- One of two beams under the roller deck of a pallet vehicle; it takes the deck's load to the frame.
- Datum: middle of its length, underside; y along it.
- It rests on foot plates 100 mm long, centred at y ±380.
- The deck's two cross beams, bent channels, lie on it, 40 mm above the feet. Their undersides are flat out to y ±580, where the bends to their webs begin.
- M12 bolts stand 70 mm to one side of its centre line at y ±380, and need a socket.
- On the left-hand beam a 0.4 kg motor driver hangs below, on M5 screws at y −309 and −191.
- Worst load: 6.4 kN at each end, with a 1,000 kg pallet hanging over one side.
- 120 a year.

Only 40 mm of height is free, so strength has to come from width. An 80 × 40 × 4 mm tube laid flat fits, leaves 30 mm from its side to the bolts' centres for a socket, and is ordinary frame stock. It is sawn, drilled in a jig and painted with the welded deck.

The ends overhang the feet. With 6.4 kN acting 200 mm beyond the foot's middle, the tube bends with 1.28 kN m. At the driver's holes its section modulus is about 10.0 cm³, which gives 128 MPa.

The length is 1,160 mm, so it ends where the beams' flat undersides end, and the weld lies under the bend. A 4 mm wall is thin for an M5 thread, so the driver's two holes take countersunk rivet nuts. Both bearers are drilled alike, which keeps one part on the shelf.

The model, in CadQuery:

```python
"""Deck bearer. The origin is the middle of the tube, so its underside is z = -20."""

import cadquery as cq

TUBE_H = 80
TUBE_W = 40
TUBE_WALL = 4
INNER_X = 360
TIE_L = 1160
UNITS = {"starter": (-INNER_X, -250, 100, 70, 40)}  # x, y, length, width, height; the deck motor's starter hangs under the left bearer
UNIT_EAR = 9
RIVET_NUT_HOLE, RIVET_NUT_SINK = {5: 7, 6: 9, 8: 11}, 1  # countersunk blind rivet nuts: a tube's wall is too thin to tap
SIDES = (-1, 1)


def box_tube(width, height, length, wall=TUBE_WALL):
    """Cold-formed rectangular tube, EN 10219: outer corner radius of two walls."""
    outer = cq.Workplane("XZ").rect(width, height).extrude(length / 2, both=True).edges("|Y").fillet(2 * wall)
    inner = (
        cq.Workplane("XZ")
        .rect(width - 2 * wall, height - 2 * wall)
        .extrude(length / 2, both=True)
        .edges("|Y")
        .fillet(wall)
    )
    return outer.cut(inner)


STARTER_SCREW_Y = [UNITS["starter"][1] + s * (UNITS["starter"][2] / 2 + UNIT_EAR) for s in SIDES]


def make_deck_bearer():
    # the underside, with its local x along the tube
    underside = cq.Workplane(cq.Plane(origin=(0, 0, -TUBE_W / 2), xDir=(0, 1, 0), normal=(0, 0, -1)))
    hole = RIVET_NUT_HOLE[5]
    return (
        box_tube(TUBE_H, TUBE_W, TIE_L)
        .copyWorkplane(underside)
        .pushPoints([(y, 0) for y in STARTER_SCREW_Y])
        .cskHole(hole, hole + 2 * RIVET_NUT_SINK, 90, depth=2 * TUBE_WALL)
    )


result = make_deck_bearer()
```
